On top of the drone's central tower lies a small infrared lamp that looks up. Please design the cap that encloses it, keeps its light from going sideways and takes a thumb's 30 N from the dome above.

Zero is the tower's flat roof, on the centre line; sizes in mm. The lamp's body is 3.2 long (front to rear) and 1.6 wide. It stands on solder joints 0.4 high, and the body's top is at 1.0. Its lens is 1.5 in diameter and ends at 2.2. Two 0.4 wires leave side by side along the roof to the rear.

The roof carries a round collar with a 6.05 bore, 1.35 high, with a 2.6 wide notch at the rear. The dome's inner face is at 1.56 and its outer face at 2.7; its central hole is 5.2. The cap goes on by hand, over the wired lamp, before the dome. One per drone, 200,000 a year.

The thumb's load sets the flange: 6.2 mm in diameter and 1.55 mm high, so the dome rests on it almost at once. The ring of contact outside the dome's 5.2 mm hole is π/4 × (6.2² − 5.2²) = 9 mm², and 30 N on it makes 3.4 MPa, little for PP.

The flange is 0.15 mm larger than the collar and holds by that press fit. A 4.9 mm nose passes through the dome to 3.2 mm, half a millimetre above its face. The lens sits deep in the 2.85 mm bore, which cuts off sideways light.

A pocket underneath, 1.7 by 3.4 mm and 1.05 mm deep, clears the lamp's body. A key 2.4 mm wide fits the collar's notch, so the pocket always lies along the lamp. A groove under the key lets the wires out.

It is injection moulded in black PP, with bore and pocket along the draw.

CAD program (FreeCAD, mm):

```python
"""Sensor ring. The black cap over the upward emitter; it stands on the tower's roof, at z = 0."""

import math
import FreeCAD as App
import Part
from FreeCAD import Vector

DRAFT = 1
LEAN = math.tan(math.radians(DRAFT))
PLAY = 0.2  # between two moulded faces
RELIEF = 0.05
CHIP = (3.2, 1.6, 0.6)
RING_D, RING_NOSE, RING_FLANGE = 4.9, 1.65, (6.2, 1.55)  # the dome rests on the flange, so the tower takes a push on the crown
RING_BORE, RING_KEY = 2.85, (2.4, 0.7)
TOP_LEAD_D = 0.8
TOP_CORE = TOP_LEAD_D / 2

bore, (flange_d, flange_t), (key_w, key_l) = RING_BORE / 2, RING_FLANGE, RING_KEY
top = flange_t + RING_NOSE

flange = Part.makeCylinder(flange_d / 2, flange_t)
nose = Part.makeCone(RING_D / 2, RING_D / 2 - RING_NOSE * LEAN, RING_NOSE, Vector(0, 0, flange_t))
ring = flange.fuse(nose).cut(Part.makeCylinder(bore, top))
ring = ring.makeFillet(0.4, [e for e in ring.Edges if e.BoundBox.ZMin > top - 0.01])

key = Part.makeBox(key_w, 2 * key_l, flange_t - PLAY, Vector(-key_w / 2, flange_d / 2 - key_l, 0))
ring = ring.fuse(key).removeSplitter()

# The room in its underside for the emitter on its joints, and for the lead under the key
room_w, room_l = CHIP[1] + 0.1, CHIP[0] + 0.2
room = Part.makeBox(room_w, room_l, TOP_CORE + CHIP[2] + RELIEF, Vector(-room_w / 2, -room_l / 2, 0))
lead = Part.makeBox(TOP_LEAD_D, flange_d, CHIP[2] + RELIEF, Vector(-TOP_LEAD_D / 2, 0, 0))
ring = ring.cut(room).cut(lead)

result = ring.removeSplitter()
Part.show(result)
```
